At each corner of a robot's welded pedestal, something has to take the screw that holds down the 25 mm top plate. It sits on the end of a 50 mm square tube with 5 mm walls. Measured from the tube's axis, the M10 screw stands 15 mm inward in both directions, and it reaches 10 mm below the top plate. Two 50 mm rails meet the tube on its inner sides, level with its end. Outside, panels lie against the tube's faces, 25 mm from the axis, and nothing may stand past them. The top plate must lie 10 mm above the tube's end. When the rig is about to tip, one corner sees a pull of 1.4 kN. The yearly need is 400.

The part is a threaded plate welded to the frame, so I cut it by laser from 10 mm S235, which welds readily to the tube. The thickness fills the gap and gives the M10 screw 10 mm of thread, between six and seven turns, ample for 1.4 kN.

The screw stands 40 mm from the tube's outer faces. A square of 78 mm centred on the screw therefore ends 1 mm inside them and stays clear of the panels. On the inner sides it reaches past the tube and rests on the ends of both rails. With the thread in the exact middle, the pad has no left or right hand and cannot be welded on the wrong way round. The corners are rounded to 5 mm.

The model, in FreeCAD:

```python
"""Top pad. The origin lies on the screw's axis, at the underside that rests on the tube's end; the tube's axis is 15 mm outward from it in both directions."""

import FreeCAD as App
import Part
from FreeCAD import Vector

PLATE = 10
TOP_PAD = 78
TOP_PAD_THREAD = 10


def square_plate(size, thickness, corner, hole):
    plate = Part.makeBox(size, size, thickness, Vector(-size / 2, -size / 2, 0))
    uprights = [e for e in plate.Edges if e.BoundBox.ZLength > thickness / 2]
    plate = plate.makeFillet(corner, uprights)
    return plate.cut(Part.makeCylinder(hole / 2, thickness))


result = square_plate(TOP_PAD, PLATE, 5, TOP_PAD_THREAD)
Part.show(result)
```
